A sliding dock carries the sample in our particle counter. We need the piece that lines its bay, guides spills away and holds the dock's rails; 400 a year.

Datum: the bay's centre line, the dock-side face of its rear wall, and the tops of four M3 posts. The posts stand 103 mm either side, 23.5 and 111.5 mm from the wall. Two rails, 22 mm high, face each other with their backs 234 mm apart. Their M3 screws are 28 and 128 mm from the wall, 22 mm up. A nine-pole D-sub socket sits in the wall on the centre line, 20 mm up, with screws at ±12.5 mm. Beside it, 28 mm off centre, a magnet on the dock must hold to this wall.

Dock and sample weigh 30 N. Saline must run out into a gutter 136 to 156 mm from the wall. The cover begins 44 mm above the posts.

The magnet needs a wall that it can hold to, which rules out aluminium and common stainless sheet. I use 1.5 mm DC01 steel, laser-cut and bent, then powder-coated against saline.

Three legs form the rear and the two sides. From the underside they are 42.4 mm high at the wall and 49.1 mm at the open edge; their level tops, 43.5 mm above the posts nearer the wall, stay under the cover. The fourth edge is left open. It ends 149.5 mm from the wall, over the gutter, so liquid that reaches it drips off. The floor falls 2.6° toward it, because saline stands about 3 mm deep on a level coated sheet: over 234 x 149.5 mm that would be some 100 mL, which would stay behind and have to be wiped. The fall is 4 mm from post to post, so I ask the floor plate's designer to make the two posts nearer the gutter 14 mm long instead of 18. The rear leg is bent 87.4°, so that it stands upright. Even so, saline can stand 3 mm deep at the open edge, in a wedge that reaches 66 mm back: some 23 mL, which must still be wiped, as must what clings to the rest of the floor. The need that saline runs out is therefore met only in part.

The legs stop short of each other at the two inner corners. That lets the sheet fold without welding; a bead of sealant closes each corner afterwards. The four 3.4 mm holes for the post screws also pierce the wet floor, and past bare screws saline would seep through them into the counter. So the same sealant goes under the four screw heads, where it also fills the gap of up to 0.3 mm that the sloping floor leaves. It must be renewed whenever the pan has been out.

The side legs have 4.2 mm holes for clinch nuts, so the rail screws go in from inside the bay. The rear leg has the socket's D-shaped opening and its two 3.2 mm holes.

CAD program (build123d, mm):

```python
"""Bay pan.

x = 0 is the bay's centre line, y = -6.5 the dock-side face of its rear wall and z = 30 the tops of the two posts nearer to it.
The open edge looks along -y. REAR and RIGHT are the counter's, not the bay's.
"""

from functools import cache
from math import radians, tan
from build123d import *

UP = (0, 0, 1)
DOWN = (0, 0, -1)
REAR = (1, 0, 0)
RIGHT = (0, -1, 0)
BOTH = (-1, 1)
CLEARANCE = {2.5: 2.9, 3: 3.4, 4: 4.5}
CLINCH_HOLE = {3: 4.2, 4: 5.4}  # for self-clinching nuts and standoffs
PAN_Z, PAN_T, PAN_HALF, PAN_OUTER, PAN_INNER, PAN_TOP = 30, 1.5, 117, -156, -6.5, 73.5
PAN_POSTS = [(x, y) for x in (-103, 103) for y in (-118, -30)]
PAN_FALL, PAN_RISE = 2.6, 1.1  # the floor's fall toward the open edge, and its rear edge's height over PAN_Z; the outer posts must become 4 shorter
GUIDE_Z = 52
RAIL_L = 130
RAIL_SPAN = 100
DSUB_SPAN = 25
DSUB_Z = 50


def slope(angle):
    return tan(radians(angle))


def seat(spot, way):
    """A place at spot whose z axis points along way; on an upright face its y axis points up."""
    return Plane(spot, x_dir=REAR if abs(way[2]) > 0.5 else (-way[1], way[0], 0), z_dir=way).location


def block(xs, ys, zs, mode=Mode.ADD):
    with Locations([(min(xs), min(ys), min(zs))]):
        Box(abs(xs[1] - xs[0]), abs(ys[1] - ys[0]), abs(zs[1] - zs[0]), align=Align.MIN, mode=mode)


def about(width, middle=0):
    return middle - width / 2, middle + width / 2


def revolved(outline, mode=Mode.ADD):
    """Turns an outline of (diameter, z) about the z axis."""
    with BuildSketch(Plane.XZ) as half:
        Polygon(*[(d / 2, z) for d, z in outline], align=None)
    revolve(half.sketch, Axis.Z, mode=mode)


def holes(spots, way, steps, lead=0, point=False):
    """Stepped holes, (diameter, depth) from the mouth down, in a face that looks along way."""
    outline, top = [(0, 0), (steps[0][0] + 2 * lead, 0)], lead
    for d, depth in steps:
        outline += [(d, -top), (d, -depth)]
        top = depth
    outline.append((0, -top - point * steps[-1][0] / 2 / slope(59)))
    with BuildPart(mode=Mode.PRIVATE) as cutter:
        revolved(list(dict.fromkeys(outline)))
    with Locations([seat(spot, way) for spot in spots]):
        add(cutter.part, mode=Mode.SUBTRACT)


def through(spots, way, d, depth):
    holes(spots, way, [(d, depth)])


def flange(start, end, up, height, t):
    """Folds a leg up from the sheet's edge, start to end on its underside, with the sheet on the left. Inside radius t."""
    along = (Vector(end) - Vector(start)).normalized()
    across = along.cross(Vector(up))
    with BuildSketch(Plane(start, x_dir=across, z_dir=across.cross(Vector(up)))) as leg:  # upright, even if the edge slopes
        with Locations((0, 2 * t)):
            Circle(2 * t)
            Circle(t, mode=Mode.SUBTRACT)
        Rectangle(2 * t, 2 * t, align=Align.MIN, mode=Mode.INTERSECT)
        with Locations((t, 2 * t)):
            Rectangle(t, height - 2 * t, align=Align.MIN)
    extrude(leg.sketch, (Vector(end) - Vector(start)).length, dir=along)


def dee(spot, way, w, h, depth, mode=Mode.ADD):
    """The outline of a D-sub, w over its wide side, from a face that looks along way."""
    with BuildSketch(Plane(seat(spot, way))) as shell:
        Trapezoid(w + 1, h, 80, rotation=180)
        fillet(shell.vertices(), 2.5)
    extrude(shell.sketch, -depth, mode=mode)


def dsub_cutout(spot, way, t):
    dee(spot, way, 20, 11.4, t, Mode.SUBTRACT)
    through([(spot[0] + x, *spot[1:]) for x in about(DSUB_SPAN)], way, 3.2, t)


RAIL_Y = PAN_INNER - 13 - RAIL_L / 2


@cache
def make_bay_pan():
    """Its outer edge is open, and drips into the gutter of the lower housing."""
    half, inner = PAN_HALF - PAN_T, PAN_INNER - PAN_T
    back, corner, edge = [PAN_Z + PAN_RISE - (inner - y) * slope(PAN_FALL) for y in (inner, inner - 1, PAN_OUTER)]  # the floor's underside
    height = PAN_TOP - edge + 1
    with BuildPart() as pan:
        with BuildSketch(Plane.YZ):
            Polygon((PAN_OUTER, edge), (inner, back), (inner, back + PAN_T), (PAN_OUTER, edge + PAN_T), align=None)
        extrude(amount=half, both=True)
        flange((half, PAN_OUTER, edge), (half, inner - 1, corner), UP, height, PAN_T)
        flange((-half, inner - 1, corner), (-half, PAN_OUTER, edge), UP, height, PAN_T)
        flange((half - 1, inner, back), (1 - half, inner, back), UP, height, PAN_T)
        block(about(3 * PAN_HALF), (2 * PAN_OUTER, 0), (PAN_TOP, 2 * PAN_TOP), Mode.SUBTRACT)  # cuts the legs' tops level
        through([(x, y, edge) for x, y in PAN_POSTS], DOWN, CLEARANCE[3], back + PAN_T - edge)  # sealant goes under the screws' heads
        for side in BOTH:
            through([(side * PAN_HALF, y, GUIDE_Z) for y in about(RAIL_SPAN, RAIL_Y)], (-side, 0, 0), CLINCH_HOLE[3], PAN_T)
        dsub_cutout((0, PAN_INNER, DSUB_Z), RIGHT, PAN_T)
    return pan.part


result = make_bay_pan()
```
